A visible rod joins a crank in the base of a desk automaton to a rocker in the turtle above, and nods its head about 17 times a minute. It turns on 2 mm steel shoulders at both ends, parallel and 136.2 mm apart, each in a gap 4 mm wide; on its way it passes a slot 5 mm wide and 15.5 mm long in the base and one 5 by 6.5 mm in the turtle's belly. A knock on the head presses it with 52 N. The yearly need is 300, for dry rooms, and it should look like a finished part.

Square brass bar of 3.5 mm leaves 0.25 mm on each side in the 4 mm gaps, and its flat faces keep it from twisting there. It also leaves 0.75 mm on each side in the slots. Brass looks right in view and runs well on steel shoulders.

Buckling is no concern: π² × 97,000 × 12.5 / 136.2² = 645 N, against 52 N. At the cross holes 1.45 mm of the width remains, so the stress is 52 / (3.5 × 1.45) = 10 MPa.

The bar is sawn and both ends are turned to a short cone, which leads the rod through the narrow slots at assembly. The holes are 2.05 mm for a running fit and are drilled at the fixed spacing. The bar runs 2.7 mm past the lower hole and 2.2 mm past the upper one.

CAD program (FreeCAD, mm):

```python
"""Front rod."""

import FreeCAD as App
import Part
from FreeCAD import Vector
from math import asin, atan2, cos, degrees, radians, sin, sqrt

MODULE = 0.5
GEAR_Z = 40
PINION_Z = 20
SHAFT_Z, FRONT_Y, REAR_Y = 22, -18, 8
MOTOR_Y = (FRONT_Y + REAR_Y) / 2
MOTOR_Z = SHAFT_Z + sqrt((MODULE * (GEAR_Z + PINION_Z) / 2) ** 2 - (REAR_Y - MOTOR_Y) ** 2)
FRONT_THROW = 4.3
REAR_THROW = 3
GUIDE_Y, GUIDE_Z, GUIDE_OFFSET = 12, 55, 4
LEAD_IN = 0.3
PIN = 2
RUNNING = 0.05
ROD = 3.5
ROD_END = 2.7
ROD_TOP = 2.2
ROD_POINT = 2.9
BODY_HEIGHT = 137  # from the rear rod's crank pin to the rim of the shell
NOD = (-17.5, -0.5)
ROCKER_ARM = 11
REAR_ANGLE = 150
FRONT_NEAR = 97
NOD_ANGLE = 2.4
X_AXIS = Vector(1, 0, 0)


def meshed(angle, teeth, line, other_teeth, near):
    """The angle next to 'near' at which a gear meshes with one that stands at 'angle'; 'line' leads from that one to this."""
    first, step = line + 180 - (180 - (line - angle) * teeth) / other_teeth, 360 / other_teeth
    return first + round((near - first) / step) * step


def crank_pin(y, z, angle, throw):
    """The place of a crank pin on a cross shaft, turned by angle from +y toward +z."""
    return Vector(0, y + throw * cos(radians(angle)), z + throw * sin(radians(angle)))


def bore(part, mouth, d, deep):
    """A hole from the mouth along -x, with a lead-in at its mouth."""
    hole = Part.makeCylinder(d / 2, deep, mouth, -X_AXIS)
    lead_in = Part.makeCone(d / 2 + LEAD_IN, d / 2, LEAD_IN, mouth, -X_AXIS)
    return part.cut(hole).cut(lead_in)


MESH_LINE = degrees(atan2(MOTOR_Z - SHAFT_Z, MOTOR_Y - FRONT_Y))
MOTOR_ANGLE = meshed(REAR_ANGLE, GEAR_Z, 180 - MESH_LINE, PINION_Z, 90)
FRONT_ANGLE = meshed(MOTOR_ANGLE, PINION_Z, 180 + MESH_LINE, GEAR_Z, FRONT_NEAR)
REAR_PIN = crank_pin(REAR_Y, SHAFT_Z, REAR_ANGLE, REAR_THROW)
FRONT_PIN = crank_pin(FRONT_Y, SHAFT_Z, FRONT_ANGLE, FRONT_THROW)
TO_GUIDE = Vector(0, GUIDE_Y, GUIDE_Z) - REAR_PIN
PITCH = degrees(atan2(TO_GUIDE.y, TO_GUIDE.z) - asin(GUIDE_OFFSET / TO_GUIDE.Length))
REAR_ROD = App.Placement(REAR_PIN, App.Rotation(X_AXIS, -PITCH))
BODY = REAR_ROD * App.Placement(Vector(0, 0, BODY_HEIGHT), App.Rotation())
ROCKER = BODY * App.Placement(Vector(0, *NOD), App.Rotation(X_AXIS, -NOD_ANGLE))
FRONT_SPAN = ROCKER.multVec(Vector(0, -ROCKER_ARM, 0)) - FRONT_PIN
FRONT_ROD_L = FRONT_SPAN.Length
FRONT_ROD_SIZES = FRONT_ROD_L + ROD_TOP, (0, FRONT_ROD_L)


def square_rod(top, eyes):
    length = top + ROD_END
    rod = Part.makeBox(ROD, ROD, length, Vector(-ROD / 2, -ROD / 2, -ROD_END))
    # each end is turned to a short cone, which leads it in
    for end, way in ((-ROD_END, 1), (top, -1)):
        rod = rod.common(Part.makeCone(ROD_POINT / 2, ROD_POINT / 2 + length, length, Vector(0, 0, end), Vector(0, 0, way)))
    for z in eyes:
        rod = bore(rod, Vector(ROD / 2, 0, z), PIN + RUNNING, ROD)
    return rod


result = square_rod(*FRONT_ROD_SIZES)
Part.show(result)
```
